Your part carries the hasp that keeps a record player's lid shut. It sits on the flat front of the lid, in 9 mm MDF covered with 0.5 mm sheet. Measure from the middle of the seam: up, and out from the wall.

The hasp turns on a 2 mm rivet that lies across, 5 mm up and 4.1 mm out. It swings up through 90°. Its face is 7 mm out, its top edge 8.5 mm up, and a 14 mm wide opening in it passes over your part. On each side a small coil spring, 3.2 mm across, sits on the rivet and needs a flat flank to press on.

Lifting the player by its lid pulls on the rivet with 30 N, downward. The hasp is riveted on before your part is fixed to the lid. It must shine like luggage hardware. 50,000 a year.

The rivet needs support on both sides of the middle, clear of the wall. One sheet gives that if a hollow block is drawn out of it: steel DC01, 0.6 mm, blanked, drawn in two steps, pierced and chromed.

The block is 12.4 mm wide, which leaves 0.8 mm each side in the hasp's 14 mm opening, and 7 mm proud, flush with the hasp. Its flanks are flat for the springs. Toward the seam it is open. The rivet holes are 2.1 mm and are pierced after drawing, so they stay in line. At 30 N the bearing pressure is 15 / (2 x 0.6) = 12.5 MPa, which is little for steel.

Round the block lies a flat plate, 27 mm wide, that reaches 16 mm up. Its two 1.6 mm nail holes are 12 mm up, above the hasp's top edge, so the nails can be driven with the hasp already riveted on. The lower edge stays 0.2 mm above the seam.

CAD program (CadQuery, mm):

```python
"""Latch plate."""

import cadquery as cq

PIN_HOLE = 1.6
LATCH_W, LATCH_H, LATCH_T, LATCH_PROUD, LATCH_R, LATCH_GAP = 27, 16, 0.6, 7, 3.5, 0.2
LATCH_BLOCK_W = 12.4
LATCH_BLOCK_H = 12
LATCH_PIN_X = 10
LATCH_PIN_Y = 12
HASP_PIVOT = (5, 4.1)
HASP_PIVOT_HOLE = 2.1


def latch_form(inset):
    """The latch plate's outer face (0) or inner face (its thickness), as a solid."""
    top = LATCH_T - inset
    block = (
        cq.Workplane("XY")
        .rect(LATCH_BLOCK_W - 2 * inset, 2 * (LATCH_BLOCK_H - inset))
        .extrude(LATCH_PROUD - inset)
        .edges("|Z")
        .fillet(2 - inset)
        .faces(">Z")
        .edges()
        .fillet(1.3 - inset)
    )
    slab = cq.Workplane("XY", origin=(0, 0, top)).rect(70, 70).extrude(-5)
    foot = cq.selectors.BoxSelector((-10, -20, top - 0.1), (10, 20, top + 0.1))
    return block.union(slab).edges(foot).fillet(0.6 + inset)


plan = (
    cq.Workplane("XY", origin=(0, LATCH_GAP, 0))
    .box(LATCH_W, LATCH_H - LATCH_GAP, LATCH_PROUD + 1, centered=(True, False, False))
    .edges("|Z and >Y")
    .fillet(LATCH_R)
    .faces(">Z")
    .workplane(origin=(0, 0, 0))
    .pushPoints([(-LATCH_PIN_X, LATCH_PIN_Y), (LATCH_PIN_X, LATCH_PIN_Y)])
    .hole(PIN_HOLE)
)
rod = cq.Workplane("YZ").center(*HASP_PIVOT).circle(HASP_PIVOT_HOLE / 2).extrude(10, both=True)

result = plan.intersect(latch_form(0)).cut(latch_form(LATCH_T)).cut(rod)
```
